The supply capacitor of a small quadcopter would break its leads if it hung on them, because the motors shake the frame. It needs a support over the flight board.

Measured from the board's left mounting screw, at the top of its grommet:
- Seat: grommet 4.8 mm in diameter; M2 screw reaching 3.9 mm above the seat, closed by a 2.2 mm high lock nut.
- Capacitor: can 8 mm in diameter, 16 mm long, 1.4 g. Axis fore and aft, 9 mm inboard of the screw and 11.4 mm above the seat; front end 11 mm ahead of the screw, leads aft.
- The can has a crimp groove 0.35 mm deep, 2.4 mm from its lead end.
- Plugs beneath it rise 4.1 mm above the seat.
- The nearest plug's socket rises 2.05 mm above the seat. Its end face stands 4.85 mm from the screw's axis, inboard and aft at 45 degrees.
- No hard or conducting edges near the board. The can must snap in by hand.
- One per craft, 10,000 a year.

Shake, a snap fit and live parts below all point to a soft, insulating plastic: TPU, moulded along the sleeve's axis with a pin for the screw hole.

A sleeve 11 mm long holds the can. Its bore is 7.7 mm, so it squeezes the 8 mm can all round. At the aft end a lip of 7.3 mm bore snaps into the crimp groove and stops the can from creeping out. The front edge flares to let the can in.

The sleeve is 9.8 mm in outside diameter, which puts its underside 6.5 mm above the seat and 2.4 mm clear of the plugs. One leg, 6 mm wide, runs down outboard of them to the screw. The foot is 1.2 mm thick: with the 2.2 mm nut that makes 3.4 mm, and the screw still shows 0.5 mm of thread. No fixing of its own is needed.

Left square, the leg's aft inboard edge would reach 4.88 mm toward the nearest socket and so run 0.03 mm into it, where it could pass the frame's shake to the softly mounted board. That edge therefore has a 0.8 mm chamfer from the foot to the leg's bend, which leaves a gap of 0.5 mm.

CAD program (CadQuery, mm):

```python
"""Capacitor holder. A soft sleeve on a leg, which stands on the left screw of the flight board; the lip at its end snaps into the can's crimp.
x to the craft's left, y aft, z up. The origin is on the craft's centreline: the screw stands at x = 18.03, y = 0, and the seat at z = 7.6."""

import math
import cadquery as cq

M2_CLEAR = 2.2
NUT_H = 1.6
STACK = 25.5                                # square hole pattern of the flight board, whose corners point fore and aft
STACK_AT = [(STACK / math.sqrt(2) * a, STACK / math.sqrt(2) * b) for a, b in ((1, 0), (0, 1), (-1, 0), (0, -1))]
BOARD_T = 1.6
GROMMET_LIP = 2.2
STACK_TOP = NUT_H + 2 * GROMMET_LIP + BOARD_T
CAN_AT, CAN_D, CAN_L, SLEEVE_T, SLEEVE_Y = (9, -11, 19), 8.0, 16.0, 0.9, (-8, 3)
CAN_GROOVE, GROOVE_DEPTH, HOLDER_FOOT = 2.4, 0.35, 1.2   # the can's crimp, from its lead end


def corner(x, z):
    """Selects the leg's edge along y at (x, z)."""
    return cq.selectors.NearestToPointSelector((x, 0, z))


x, _, z = CAN_AT
screw = STACK_AT[0][0]
sleeve = (
    cq.Workplane("XZ", origin=(x, SLEEVE_Y[1], z))
    .circle(CAN_D / 2 + SLEEVE_T)
    .extrude(SLEEVE_Y[1] - SLEEVE_Y[0])
)
leg = (
    cq.Workplane("XZ", origin=(0, SLEEVE_Y[1], 0))
    .polyline([(screw + 2.6, STACK_TOP), (screw + 2.6, STACK_TOP + HOLDER_FOOT), (screw - 2.6, STACK_TOP + HOLDER_FOOT), (screw - 2.6, z - 4), (x + 3.8, z),
               (x + 2.4, z - 1), (screw - 3.9, z - 4.4), (screw - 3.9, STACK_TOP)])
    .close()
    .extrude(2 * SLEEVE_Y[1])
    .edges(corner(screw - 2.6, z - 4)).fillet(2)
    .edges(corner(screw - 3.9, z - 4.4)).fillet(1)
    .edges(corner(screw - 3.9, STACK_TOP)).fillet(0.8)
)

# chamfer on the leg's aft inboard edge, up to its bend, to clear the nearest plug's socket
edge, cut = screw - 3.9, 0.8
chamfer = (
    cq.Workplane("XY", origin=(0, 0, STACK_TOP - 1))
    .polyline([(edge - 1, SLEEVE_Y[1] - cut - 1), (edge + cut + 1, SLEEVE_Y[1] + 1), (edge - 1, SLEEVE_Y[1] + 1)])
    .close()
    .extrude(z - 4.4 - STACK_TOP + 1)
)

bore, lip = CAN_D / 2 - 0.15, CAN_AT[1] + CAN_L - CAN_GROOVE
way = [(0, SLEEVE_Y[0]), (bore + 0.3, SLEEVE_Y[0]), (bore, SLEEVE_Y[0] + 0.6), (bore, lip - 0.8), (CAN_D / 2 - GROOVE_DEPTH, lip - 0.1), (CAN_D / 2 - GROOVE_DEPTH, SLEEVE_Y[1]), (0, SLEEVE_Y[1])]
can = cq.Workplane("XY", origin=(x, 0, z)).polyline(way).close().revolve(360, (0, 0, 0), (0, 1, 0))

screw_hole = cq.Workplane("XY", origin=(screw, 0, STACK_TOP)).circle(M2_CLEAR / 2).extrude(HOLDER_FOOT)

result = sleeve.union(leg).cut(chamfer).cut(can).cut(screw_hole)
```
